- Lever that passes a servo's rotation to push rods, on either side of the shaft.
- Datum: the end face of the output spline, z 0, upward positive.
- Spline: 25 vee teeth, 5.95 mm over the tips, 5.27 mm at the roots, z 0 to −3.5; the grooves run out over the lowest 0.6 mm. The fixed case begins at z −3.5.
- Screw: M3 × 6 button head, 5.7 mm across and 1.65 mm high, into the shaft's end.
- Push rods: 1.5 mm pins, with a choice of radii from 10 mm or less to 17 mm or more.
- Nothing may stand above z 6.
- Torque 0.78 N m lasting, 3.14 N m in short stalls.
- Outdoors, −10 to 50 °C; 1,500 a year.

Cutting a 25-tooth internal spline in every horn would be slow, so a small mould forms it. PA6-GF30 gives the stiffness. The mould parts at the arms' underside, and the outer walls of arms, disc and hub have 1.5° of draft. The collar, the ring groove, the holes and the spline are short and straight.

Each arm has four holes, at 9 to 18.9 mm, and ends at 22 mm. The holes are 1.6 mm, which gives a 1.5 mm pin 0.1 mm of play; a 1.5 mm hole would leave it none to turn. The arm tapers with the bending moment. At stall the outer hole takes 166 N, and where the arm leaves the 12 mm disc that gives 166 × 12.9 / 24.9 = 86 MPa. Lasting torque gives 21 MPa. The spline teeth see about 80 MPa at stall, so both are near the limit of damp nylon and suit only short stalls.

The hub reaches down 3 mm and stays 0.5 mm off the case. A 0.8 mm web is clamped between screw head and shaft. The collar round the head stands higher than the screw, and a ring groove outside it avoids a thick lump of plastic.

CAD program (CadQuery, mm):

```python
"""Horn."""

import math
import cadquery as cq

SPLINE_TEETH, SPLINE_D, SPLINE_ROOT_D, SPLINE_LAND, RUN_OUT = 25, 5.95, 5.27, 0.1, 0.6  # the 25T, 6 mm servo spline; too fine for a hob, it has milled grooves of 90 degrees
NICK = 0.1
HORN_R, HORN_TIP_D, HORN_ROOT_W, HORN_DISC_D, HORN_T, HORN_TOP = 22, 4.6, 10.4, 12, 2, 2.4
HORN_HOLES, HORN_HOLE_D, HORN_HOLE_R, HORN_HOLE_PITCH = 4, 1.6, 9, 3.3  # the push rods' 1.5 mm pins turn in the holes
COLLAR_D, COLLAR_BORE, COLLAR_H, MOAT_D, MOAT_H = 7.4, 5.9, 0.5, 9, 0.8
HORN_HUB_D, HORN_HUB_H, HORN_WEB, HORN_CLEAR = 9, 3, 0.8, 3.2  # the socket is a push fit on the 25T spline
DRAFT, HUB_FILLET, MOAT_FILLET = 1.5, 0.5, 0.3


def level(z):
    return cq.Workplane("XY", origin=(0, 0, z))


def cone(bottom_r, top_r, height, z):
    return cq.Solid.makeCone(bottom_r, top_r, height, cq.Vector(0, 0, z), cq.Vector(0, 0, 1))


def circles_at(part, z, *diameters):
    return part.edges("%CIRCLE").filter(
        lambda e: abs(e.Center().z - z) < 1e-4 and any(abs(2 * e.radius() - d) < 1e-4 for d in diameters)
    )


def spline_corners():
    """The outline of the spline: vee grooves, and teeth with a small land."""
    tip, root, corners = SPLINE_D / 2, SPLINE_ROOT_D / 2, []
    for k in range(SPLINE_TEETH):
        tooth = 2 * math.pi * k / SPLINE_TEETH
        for r, angle in ((tip, tooth - SPLINE_LAND / 2 / tip), (tip, tooth + SPLINE_LAND / 2 / tip), (root, tooth + math.pi / SPLINE_TEETH)):
            corners.append((r * math.cos(angle), r * math.sin(angle)))
    return corners


lean, under = math.tan(math.radians(DRAFT)), HORN_TOP - HORN_T
tip_y = HORN_R - HORN_TIP_D / 2
# The flanks are tangent to the tips
slant = math.atan2(HORN_ROOT_W / 2, tip_y) - math.asin(HORN_TIP_D / 2 / math.hypot(HORN_ROOT_W / 2, tip_y))
x, y = HORN_TIP_D / 2 * math.cos(slant), tip_y + HORN_TIP_D / 2 * math.sin(slant)
horn = (
    level(under)
    .moveTo(HORN_ROOT_W / 2, 0)
    .lineTo(x, y)
    .threePointArc((0, HORN_R), (-x, y))
    .lineTo(-HORN_ROOT_W / 2, 0)
    .lineTo(-x, -y)
    .threePointArc((0, -HORN_R), (x, -y))
    .close()
    .extrude(HORN_T, taper=DRAFT)
    .union(cone(HORN_DISC_D / 2, HORN_DISC_D / 2 - HORN_T * lean, HORN_T, under))
    .union(cone(HORN_HUB_D / 2 - (HORN_HUB_H + under) * lean, HORN_HUB_D / 2, HORN_HUB_H + under, -HORN_HUB_H))
    .cut(level(HORN_TOP - MOAT_H).circle(MOAT_D / 2).extrude(MOAT_H))
    .union(level(HORN_TOP - MOAT_H).circle(COLLAR_D / 2).extrude(MOAT_H + COLLAR_H))
    .faces(">Z")
    .workplane()
    .cboreHole(HORN_CLEAR, COLLAR_BORE, HORN_TOP + COLLAR_H - HORN_WEB)
)
horn = circles_at(horn, under, HORN_HUB_D).fillet(HUB_FILLET)
horn = circles_at(horn, HORN_TOP - MOAT_H, MOAT_D, COLLAR_D).fillet(MOAT_FILLET)

socket = (
    level(-HORN_HUB_H)
    .polyline(spline_corners())
    .close()
    .extrude(HORN_HUB_H)
    .union(level(-HORN_HUB_H).circle(SPLINE_ROOT_D / 2 + NICK).extrude(HORN_HUB_H))
)
rod_holes = (
    level(0)
    .pushPoints([(0, side * (HORN_HOLE_R + k * HORN_HOLE_PITCH)) for side in (-1, 1) for k in range(HORN_HOLES)])
    .circle(HORN_HOLE_D / 2)
    .extrude(HORN_TOP + 1)
)
result = (
    horn.cut(socket)
    .cut(cq.Workplane(obj=cone(SPLINE_D / 2 + NICK, SPLINE_ROOT_D / 2, RUN_OUT, -HORN_HUB_H)))
    .cut(rod_holes)
)
```
